The lid closes a toy drone's battery pack for good: nobody should be able to open it by hand.

Datum: x right, y to the nose, z up from the craft's belly.

- Case rim: 32.8 mm wide, y -36.2 to 27.3, wall 1 mm, top at z 11.8. Corner radii are 1.5 mm at the rear and 4 at the front. A bulkhead crosses it at y 20 to 21.
- The cell behind the bulkhead may swell to z 11.8.
- The pack slides up, lid first, into a bay whose roof is at z 13.3.
- Two contact blades, 0.6 x 2 mm, enter from above at (±2, 24).
- USB Micro-B socket, 7.5 x 2.5 mm, mouth upward at z 12.35, centred on (-10, 23.25).
- Charge lamp at (12.5, 22.8).
- Flame-resistant, like any part round a lithium cell; 200,000 a year.

Ultrasonic welding closes the pack without screws or glue, in a cycle that suits 200,000 a year. It needs lid and case of the same plastic, so both are PC-ABS V0.

A ridge 0.3 mm high and 0.5 wide runs round the underside, on the middle of the case's wall. It melts first and makes the joint. A shallow spigot round the cell's compartment fits inside the wall with about 0.05 mm of play and keeps the lid in place under the horn. It is hollow in the middle, so the cell keeps its room to swell.

The plate is 1 mm thick. Its upper edge has a 0.7 mm chamfer that leads the pack into the bay.

The opening for the blades flares at the top to guide them in. The USB opening is 0.4 mm larger than the socket all round, which allows for the board's position. A 1.5 mm hole shows the lamp.

The model, in CadQuery:

```python
"""Battery lid."""

import cadquery as cq

WALL = 1.0
CELL, CELL_SWELL = (30, 53, 9), 1.2  # 903050 pouch with its protection board, and the room over it
CELL_PAD_ROOM = 1.1
POWER_Y, POWER_PITCH, POWER_BODY = 24, 4, (9, 4, 6.4)  # blade connector
CHARGER = (30.2, 10, 0.8)
CHARGER_Y = POWER_Y - POWER_BODY[1] / 2 - CHARGER[2]
USB_X = -10
USB_BODY = (7.5, 5.1, 2.5)
CHARGE_LAMP_X = 12.5
BULKHEAD_Y = CHARGER_Y - 0.2 - WALL
CELL_Y = BULKHEAD_Y - CELL_PAD_ROOM - CELL[1] / 2
PACK_WIDTH, PACK_Y = 32.8, (CELL_Y - CELL[1] / 2 - CELL_PAD_ROOM - WALL, POWER_Y + POWER_BODY[1] / 2 + 0.3 + WALL)
PACK_Z = 0.6  # the pack lies back from the belly, so that the craft lands on its shell
CELL_Z = PACK_Z + WALL
CASE_Z = CELL_Z + CELL[2] + CELL_SWELL
DIRECTOR, DIRECTOR_WIDTH = 0.3, 0.5  # the ridge that melts in the ultrasonic weld
LID_Z = CASE_Z + DIRECTOR
LID_CHAMFER = 0.7
PACK_CORNERS = (1.5, 4)  # rear and front differ, so that the pack goes in one way round only


def outline(ends, corners, inset=0, z=0):
    """The pack-wide outline between two ends, moved inward by inset, at height z."""
    x, y0, y1 = PACK_WIDTH / 2 - inset, ends[0] + inset, ends[1] - inset
    rear, front = corners[0] - inset, corners[1] - inset
    return (
        cq.Workplane("XY", origin=(0, 0, z))
        .moveTo(rear - x, y0)
        .lineTo(x - rear, y0)
        .tangentArcPoint((rear, rear))
        .lineTo(x, y1 - front)
        .tangentArcPoint((-front, front))
        .lineTo(front - x, y1)
        .tangentArcPoint((-front, -front))
        .lineTo(-x, y0 + rear)
        .tangentArcPoint((rear, -rear))
        .close()
    )


def tapered(ends, corners, levels):
    """Lofts an outline through levels (z, inset): a drafted or bevelled extrusion."""
    wires = [outline(ends, corners, inset, z).val() for z, inset in levels]
    return cq.Workplane(obj=cq.Solid.makeLoft(wires, True))


def upright(x, y, width, length, r, z0, z1):
    """A block with rounded upright edges, centred on x, y."""
    return cq.Workplane("XY", origin=(x, y, z0)).rect(width, length).extrude(z1 - z0).edges("|Z").fillet(r)


def make_battery_lid():
    """Its director is drawn whole, as it lies on the case's rim before the horn melts it down"""
    top, rim, foot = LID_Z + WALL, WALL / 2, DIRECTOR_WIDTH / 2
    parts_y = CHARGER_Y + CHARGER[2]

    # energy director
    director = tapered(PACK_Y, PACK_CORNERS, [(CASE_Z, rim - 0.03), (LID_Z, rim - foot)]).cut(
        tapered(PACK_Y, PACK_CORNERS, [(CASE_Z, rim + 0.03), (LID_Z, rim + foot)])
    )

    # locates the lid
    pocket_y = (PACK_Y[0] + 2, BULKHEAD_Y - 1)
    spigot = tapered(
        (PACK_Y[0], BULKHEAD_Y + WALL),
        (2.5, 2.5),
        [(CASE_Z - 0.6, WALL + 0.35), (CASE_Z - 0.3, WALL + 0.05), (LID_Z, WALL + 0.04)],
    ).cut(upright(0, sum(pocket_y) / 2, PACK_WIDTH - 4, pocket_y[1] - pocket_y[0], 0.6, CASE_Z - 1, LID_Z))

    plate = outline(PACK_Y, PACK_CORNERS, 0, LID_Z).extrude(WALL).faces(">Z").edges().chamfer(LID_CHAMFER)

    # openings for the header's blades, the USB plug and the charge lamp
    plate = (
        plate.cut(upright(0, POWER_Y, POWER_PITCH + 2.6, 3.2, 0.5, LID_Z, top))
        .edges(cq.selectors.BoxSelector((-4, POWER_Y - 2, top - 0.1), (4, POWER_Y + 2, top + 0.1)))
        .chamfer(0.4)
    )
    plate = plate.cut(
        upright(USB_X, parts_y + USB_BODY[2] / 2, USB_BODY[0] + 0.8, USB_BODY[2] + 0.8, 0.8, LID_Z, top)
    )
    plate = plate.cut(
        cq.Workplane("XY", origin=(CHARGE_LAMP_X, parts_y + 0.8, LID_Z)).circle(1.5 / 2).extrude(WALL)
    )
    return plate.union(director).union(spigot)


result = make_battery_lid()
```
